A thruster hangs under the 5 mm aluminium deck of an underwater vehicle and must come off from below, with the deck and all above it in place. Its flat top pad, 55 mm above the propeller axis, has four M4 inserts on an 18 mm square, centred 22 mm upstream of the jet's exit. The duct is up to 101 mm wide from the exit to 40 mm upstream; behind it is a pod 52 mm wide. The deck can be tapped where this part needs it. Thrust is 68 N either way, in sea water. Volume: 400 a year.

The thruster's own screws can't be reached once it hangs under the deck, so the job is to move the fastening out from behind the duct. A flat adapter does that. I laser cut it from 5 mm 5052 sheet and hard anodise it.

Four countersunk M4 screws join it to the pad first. Their heads are flush, because that face then lies against the deck. An M4 x 12 screw reaches 7 mm into the inserts.

Four arms carry the deck screws to where a driver passes straight up: two 10 mm beyond the exit, at ±22, and two 68 mm upstream, at ±31, just clear of the pod. The metal between the arms is cut away.

Thrust acts 60 mm below the deck: 68 x 60 = 4.1 N m. Over 78 mm between the screw rows that is 52 N a pair, which is small for M4.

The part in FreeCAD (millimetres):

```python
"""Thruster foot."""

import math

import FreeCAD as App
import Part
from FreeCAD import Vector

SIDES = (1, -1)
CLEARANCE = {3: 3.4, 4: 4.5, 5: 5.5, 6: 6.6, 8: 9}
SUNK_HEAD = 2.24  # ISO 10642: head over thread diameter


def corners(u, v):
    return [(i * u, k * v) for i in SIDES for k in SIDES]


def both_sides(half):
    """A plan outline from its starboard half."""
    return [*half, *((p[0], -p[1], *p[2:]) for p in reversed(half))]


DECK_T = 5
PAD_Z = -22
PAD_SCREWS = corners(9, 9)
FOOT = both_sides([(-44, 4, 3), (-78, 27, 5), (-69, 40, 5), (-36, 16, 10), (-6, 16, 10), (10, 32, 5), (20, 22, 5), (2, 4, 3)])
FOOT_SCREWS = both_sides([(-68, 31), (10, 22)])


def outline(points):
    """A closed face through (u, v, corner radius)."""
    arcs = []
    for i, (u, v, radius) in enumerate(points):
        corner = Vector(u, v, 0)
        back = (Vector(*points[i - 1][:2], 0) - corner).normalize()
        ahead = (Vector(*points[(i + 1) % len(points)][:2], 0) - corner).normalize()
        half_angle = back.getAngle(ahead) / 2
        setback = radius / math.tan(half_angle)
        inward = (back + ahead).normalize()
        start = corner + back * setback
        middle = corner + inward * (radius / math.sin(half_angle) - radius)
        end = corner + ahead * setback
        arcs.append((start, middle, end))

    edges = []
    for i, (start, middle, end) in enumerate(arcs):
        edges.append(Part.Arc(start, middle, end).toShape())
        edges.append(Part.LineSegment(end, arcs[(i + 1) % len(arcs)][0]).toShape())
    return Part.Face(Part.Wire(edges))


r = CLEARANCE[4] / 2
sink_r = SUNK_HEAD * 4 / 2
sink_depth = sink_r - r

cutters = []
for y, z in PAD_SCREWS:
    x = PAD_Z + z
    cutters.append(Part.makeCylinder(r, DECK_T, Vector(x, y, 0)))
    cutters.append(Part.makeCone(r, sink_r, sink_depth, Vector(x, y, DECK_T - sink_depth)))
for x, y in FOOT_SCREWS:
    cutters.append(Part.makeCylinder(r, DECK_T, Vector(x, y, 0)))

part = outline(FOOT).extrude(Vector(0, 0, DECK_T))
for cutter in cutters:
    part = part.cut(cutter)

result = part.removeSplitter()
Part.show(result)
```
